Pucks, 24 across and 15 high, are stacked in a clear tube over a feeder's floor, and a pusher shoves out the lowest. This piece holds the stack in place. Heights are from the floor, sideways distances from the stack's axis.

- The floor is the top of a 25 mm square beam, which has an M4 slot in each side, 12.5 mm down.
- The pusher, 14 across, runs along the beam at 7.5 mm height. Only one puck may leave at a time.
- A plastic liner, 29.08 outside, is pressed in from 18 to 42 mm.
- The tube, 30 outside and 165 long, stands on at 42 mm and lifts out by hand.
- A sensor with M8 x 1 thread looks at the lowest puck from the right, at 7.5 mm height.
- The conveyor's side is 19.5 mm away on the outlet side.
- 60 a year, indoors.

Everything but the outlet is round, so I turn it from 6061 bar, 36 mm across, which clears the conveyor by 1.5 mm. The bore steps from 29.0 for the pressed liner to 30.2 for the tube. The tube's socket is 24 mm deep, so that a long, loose tube stands steady.

A slot 25.1 wide, milled through from below, leaves two legs that straddle the beam. The same slot is the window. It ends 18 mm over the floor, so a 15 mm puck passes and the one above is held back.

The legs get flats at 34 mm across, which seat the screw heads and the sensor's nut. The right leg is threaded M8 x 1 for the sensor. Grey paint finishes the outside. Slot, bores and thread are masked: 0.05 mm of paint on each face would use up the slot's 0.1 mm of play on the beam.

One M4 in each leg lets the holder slide along the beam and be set upright. The price is that only friction keeps the magazine upright after a hard knock on the tube.

CAD program (CadQuery, mm):

```python
"""Magazine holder. Its two legs straddle the feeder beam; the gap between them is the window for pusher and puck.
Origin on the stack's axis at the legs' lower ends, 21 below the floor; FEED_FLOOR, FEED_BEAM_Z, FEED_Z and HOLDER_LOW are heights over the bench."""

import cadquery as cq

CLEAR = {3: 3.4, 4: 4.5, 5: 5.5}
EDGE = 0.5  # lead-in chamfers
BAR = 25
FEED_FLOOR = 193
FEED_BEAM_Z = FEED_FLOOR - BAR / 2
PUCK_H = 15
FEED_Z = FEED_FLOOR + PUCK_H / 2
HOLDER_D, HOLDER_BORE, HOLDER_LOW, HOLDER_L, HOLDER_WINDOW, HOLDER_FLATS, HOLDER_SOCKET = 36, 25, 172, 87, 39, 34, 24
MAGAZINE_D = 30
LINER_D = 29


def turned(*points):
    """A round piece, from the (diameter, z) corners of half its section."""
    return cq.Workplane("XZ").polyline([(d / 2, z) for d, z in points]).close().revolve(360, (0, 0, 0), (0, 1, 0))


socket, seat = MAGAZINE_D + 0.2, HOLDER_L - HOLDER_SOCKET
holder = turned((HOLDER_BORE, 0), (HOLDER_D - 2 * EDGE, 0), (HOLDER_D, EDGE), (HOLDER_D, HOLDER_L - EDGE), (HOLDER_D - 2 * EDGE, HOLDER_L), (socket + 2 * EDGE, HOLDER_L),
                (socket, HOLDER_L - EDGE), (socket, seat), (LINER_D + 0.6, seat), (LINER_D, seat - 0.3), (LINER_D, HOLDER_WINDOW), (HOLDER_BORE, HOLDER_WINDOW))

window = cq.Workplane("XY").rect(BAR + 0.1, HOLDER_D).extrude(HOLDER_WINDOW)
flats = cq.Workplane("XY").rarray(HOLDER_FLATS + 4, 1, 2, 1).rect(4, HOLDER_D).extrude(HOLDER_WINDOW)
beam_screw = cq.Workplane("YZ", origin=(0, 0, FEED_BEAM_Z - HOLDER_LOW)).circle(CLEAR[4] / 2).extrude(HOLDER_D, both=True)
sensor = cq.Workplane("YZ", origin=(0, 0, FEED_Z - HOLDER_LOW)).circle(8 / 2).extrude(HOLDER_D)  # M8 x 1 for the magazine sensor

result = holder.cut(window).cut(flats).cut(beam_screw).cut(sensor)
```
